- One of two rear feet of a small quadcopter. It sits under a motor, against the arm's flat underside, 18 mm above the ground.
- Datum: motor axis, with x outward along the arm.
- The motor's four M3 screws come from below, on a 16 mm circle at 45° to x. They pass the 5 mm arm into threads 3.3 mm deep. Windings begin 3.8 mm above the arm.
- Screw heads are 5.7 mm across, and a driver must reach all four.
- A hard landing puts about 110 N on it. It should cushion, and survive stones and tarmac.
- A wide stance helps against tipping.
- Yearly need: 800.

The motor screws are there already, so the foot hangs on them: a pad 23 mm across and 2.5 mm thick, with a leg below. TPU cushions the landing and stands scraping, and injection moulding gives the raked leg in one shot.

The leg tapers from 14 x 15 mm at the root to 6.5 x 6 mm at the ground. It rakes outward, so it stands 12.5 mm beyond the motor axis and widens the stance. Its root wraps the two outer screws, and wells of 6.2 mm run down past it so that a driver reaches the heads. A blind hole, 3.6 mm wide and 6 mm deep, cores the thick root.

The soft pad has a price. The heads should sink about 0.5 mm, which leaves an M3 x 10 screw with 10 − 2 − 5 = 3 mm of thread, 0.8 mm short of the windings. The tightening torque has to be tested and kept.

CAD program (CadQuery, mm):

```python
"""Foot. From the motor's axis on the arm's underside; the leg rakes outward."""

from math import cos, radians, sin
import cadquery as cq

BOTTOM_Z = 15.5
PLATE_T = 2.5
ARM_Z = BOTTOM_Z + PLATE_T
M3_CLEAR = 3.3
MOTOR_PCD, MOTOR_RELIEF = 16, 7  # four M3 on a 16 mm circle, the standard face of 22 and 23 mm motors
WELL_D = 6.2
FOOT_T, FOOT_PAD_D = 2.5, 23
FOOT_CORE = (9.4, 3.6, 6)  # place, diameter and depth of the hole that cores the leg's root
FOOT_LEG = [(0, 6.7, 14, 15, 5), (-3.5, 7.2, 13, 15, 5), (-8, 10.2, 8, 8.5, 1), (-ARM_Z, 12.5, 6.5, 6, 1)]


def on_arm(heading, r, v=0):
    """x and y of the point r along an arm and v to its left."""
    c, s = cos(radians(heading)), sin(radians(heading))
    return r * c - v * s, r * s + v * c


MOTOR_HOLES = [on_arm(45 + 90 * k, MOTOR_PCD / 2) for k in range(4)]

sections = [
    cq.Sketch().rect(along, across).vertices().fillet(corner).moved(cq.Location(cq.Vector(r, 0, z)))
    for z, r, along, across, corner in FOOT_LEG
]
leg = cq.Workplane("XY").placeSketch(*sections).loft(ruled=True)

wells = (
    cq.Workplane("XY", origin=(0, 0, -FOOT_T))
    .pushPoints(MOTOR_HOLES)
    .circle(WELL_D / 2)
    .extrude(-ARM_Z)
)

foot = (
    cq.Workplane("XY")
    .circle(FOOT_PAD_D / 2)
    .extrude(-FOOT_T)
    .union(leg)
    .pushPoints([(0, 0)])
    .circle(MOTOR_RELIEF / 2)
    .cutBlind(-ARM_Z)
    .pushPoints(MOTOR_HOLES)
    .circle(M3_CLEAR / 2)
    .cutBlind(-ARM_Z)
    .cut(wells)
    .pushPoints([(FOOT_CORE[0], 0)])
    .circle(FOOT_CORE[1] / 2)
    .cutBlind(-FOOT_CORE[2])
)

result = foot
```
